Cables rise through the turning axis of a palletizing robot, and the swing's motor stands beside them. This gear takes the motor's torque to a hollow reducer. Heights count upward from the top face of the reducer's input gear.

- Below: that face has a spigot of 130 mm, 4 high, and six M8 threads, 17 deep, on a 150 circle.
- Beside: an idler with 71 teeth, module 2, 20°, on an axis 185 mm away. Its teeth reach from -1 to 21.
- Above: a 6824 bearing (120 x 150 x 16), with its inner ring from 25 to 41. Round that bearing the housing's roof comes down to 25.
- Through the middle: a fixed steel sleeve, 100 mm outside.

The motor gives 90 N m at peak on a 30-tooth pinion, in both directions, and the gear turns at up to 790 rpm in grease. Play at the teeth shows at the tool. 300 a year.

The centre distance fixes the teeth: 2 x 185 / 2 - 71 = 114. The peak tooth force is 90 / 0.03 = 3,000 N. On a 20 mm face at module 2, with a form factor of 0.45, the root sees 167 MPa. That is modest, but the load reverses at every swing and the flanks must keep their shape. So I use 16MnCr5, hobbed with grinding stock and case hardened, with the teeth thinned by only 0.08 for backlash. Hardening can warp a wheel of this size by as much as that, so the flanks are ground afterwards.

The blank is turned from one piece. A 130 recess, 5 deep, sits on the spigot and centres it. Six M8 screws go into counterbores 9 deep, so their heads stay under the top face and clear of the roof. A 128 shoulder rises to 25 and carries the inner ring, and above it a ground 120.02 seat takes the bearing. The recess and that seat are ground after hardening.

The 104 bore passes the sleeve with 2 mm all round.

The model, in build123d:

```python
"""Centre gear."""

import math
from collections import namedtuple
from build123d import *

def polar(length, angle):
    return Vector(length * math.cos(math.radians(angle)), length * math.sin(math.radians(angle)))


STOCK = 4
SNUG = 0.02
Metric = namedtuple("Metric", "pitch clear head key recess")
METRIC = {3: Metric(0.5, 3.4, 5.5, 2.5, 6.5), 4: Metric(0.7, 4.5, 7, 3, 8), 5: Metric(0.8, 5.5, 8.5, 4, 10), 6: Metric(1, 6.6, 10, 5, 11), 8: Metric(1.25, 9, 13, 6, 15),
          10: Metric(1.5, 11, 16, 8, 18), 12: Metric(1.75, 13.5, 18, 10, 20), 16: Metric(2, 17.5, 24, 14, 26), 20: Metric(2.5, 22, 30, 17, 33), 24: Metric(3, 25, 36, 19, 40)}
Radial = namedtuple("Radial", "name bore od width grams kind", defaults=("deep groove ball bearing",))
B6824 = Radial("6824", 120, 150, 16, 540)
GROOVE_W = 4
GROOVE_H = 2.3
Facing = namedtuple("Facing", "at d rise cored", defaults=(STOCK + 2, 0))
Drilled = namedtuple("Drilled", "at d depth sink reamed blind", defaults=(0, False, False))
Recess = namedtuple("Recess", "at d depth lead", defaults=(0,))
Groove = namedtuple("Groove", "at d")  # for an O-ring of this mean diameter
Tapped = namedtuple("Tapped", "at d depth through fine drilled", defaults=(False, 0, 0))


def pitch_of(hole):
    return hole.fine or METRIC[hole.d].pitch


def core_of(hole):
    """Stock drill and depth for a tapped hole."""
    core = round(hole.d - pitch_of(hole) + 0.01, 1)
    return core if core <= 13 else math.floor(2 * core) / 2, hole.drilled or hole.depth + (0 if hole.through else 3 * pitch_of(hole))


def spun(points):
    """The solid of revolution about z of an outline of (diameter, z)."""
    return Solid.revolve(Face(Wire.make_polygon([(d / 2, 0, z) for d, z in points])), 360, Axis.Z)


def removed(f):
    """The metal that a feature takes away."""
    if isinstance(f, Groove):
        return f.at * spun([(f.d + w, z) for w, z in ((GROOVE_W, 0), (GROOVE_W, -GROOVE_H), (-GROOVE_W, -GROOVE_H), (-GROOVE_W, 0))])
    if isinstance(f, Facing):
        flank = [(f.d, f.rise), (f.d, 0)]
    elif isinstance(f, Tapped):
        core, deep = core_of(f)
        flank = [(f.d, 1), (f.d, -f.depth)] + ([] if f.through else [(core, -f.depth), (core, -deep)])
    else:
        lead = max(f.sink - f.d, 0) / 2 if isinstance(f, Drilled) else f.lead
        flank = [(f.d + 2 * lead, 0)] * bool(lead) + [(f.d, -lead), (f.d, -f.depth)]
    point = 0.3 * (f.d - 0.3 * f.reamed) if isinstance(f, Drilled) and f.blind else 0
    return f.at * spun([(0, flank[0][1]), *flank, (0, flank[-1][1] - point)])


def machine(features):
    add([removed(f) for f in features], mode=Mode.SUBTRACT)


def near(p, z):
    return Pos(*tuple(p)[:2], z)


def ring(at, pcd, count, start=None):
    start = 180 / count if start is None else start
    return [at * Pos(polar(pcd / 2, start + 360 * k / count)) for k in range(count)]


def counterbored(places, m, thick, deep, lead=0):
    return [f for p in places for f in (Drilled(p, METRIC[m].clear, thick), Recess(p, METRIC[m].recess, deep, lead))]


def stepped(start, *steps):
    """One side of a turned outline, from steps of (diameter, up to z)."""
    points = []
    for d, z in steps:
        points += [(d, start), (d, z)]
        start = z
    return points


def turned(outside, inside=None, edge=0.5):
    """The closed outline (diameter, z) of a turned piece, with its square outer corners chamfered."""
    inside = inside or [(0, outside[0][1]), (0, outside[-1][1])]
    loop, outline = [Vector(d / 2, z) for d, z in outside + inside[::-1]], []
    for a, b, c in zip(loop[-1:] + loop, loop, loop[1:] + loop[:1]):
        u, v = (b - a).normalized(), (c - b).normalized()
        size = min(edge, (b - a).length / 3, (c - b).length / 3)
        outline += [b - u * size, b + v * size] if b.X and u.cross(v).Z > 0.99 else [b]
    return [(round(2 * p.X, 3), round(p.Y, 3)) for p in outline]


def lathe_part(outline, features=()):
    with BuildPart() as part:
        with BuildSketch(Plane.XZ):
            Polygon(*[(d / 2, z) for d, z in outline], align=None)
        revolve(axis=Axis.Z)
        if features:
            machine(features)
    return part.part


O = Vector(0, 0)
MODULE = 2
GEAR_TEETH = 114
BACKLASH = 0.08
GEAR_Z, GEAR_W, GEAR_PCD, GEAR_PILOT, GEAR_BORE = 24, 20, 150, 130, 104  # GEAR_Z, like GEAR_ROOM below, is a height from the gear housing's foot, which lies 24 under this part's origin
HOUSING_H = 93
GEAR_ROOM = 49
GEAR_SHOULDER = GEAR_ROOM - GEAR_Z
CENTRE_GEAR = turned(stepped(0, (MODULE * (GEAR_TEETH + 2), GEAR_W), (128, GEAR_SHOULDER), (B6824.bore + SNUG, GEAR_SHOULDER + B6824.width)),
                     stepped(0, (GEAR_PILOT, 5), (GEAR_BORE, GEAR_SHOULDER + B6824.width)))
CENTRE_GEAR_CUTS = counterbored(ring(near(O, GEAR_W), GEAR_PCD, 6), 8, GEAR_W, 9)


def tooth_outline(teeth):
    """Involute spur teeth of 20 degrees, one centred on x."""
    pitch_r = MODULE * teeth / 2
    base, root, tip = pitch_r * math.cos(math.radians(20)), pitch_r - 1.25 * MODULE, pitch_r + MODULE + 0.1
    roll = lambda r: math.degrees(math.tan(math.acos(min(base / r, 1))) - math.acos(min(base / r, 1)))
    half = lambda r: math.degrees((math.pi * MODULE / 2 - BACKLASH) / (2 * pitch_r)) + roll(pitch_r) - roll(r)
    radii, edges = (root, (root + pitch_r) / 2, pitch_r, tip), []
    for k in range(teeth):
        rise = [polar(r, 360 * k / teeth - half(r)) for r in radii]
        fall = [polar(r, 360 * k / teeth + half(r)) for r in radii[::-1]]
        edges += [Edge.make_spline(rise), Edge.make_line(rise[-1], fall[0]), Edge.make_spline(fall), Edge.make_line(fall[-1], polar(root, 360 * (k + 1) / teeth - half(root)))]
    return Face(Wire(edges))


with BuildPart() as part:
    add(lathe_part(CENTRE_GEAR, CENTRE_GEAR_CUTS))
    extrude(tooth_outline(GEAR_TEETH), HOUSING_H, both=True, mode=Mode.INTERSECT)

result = part.part
```
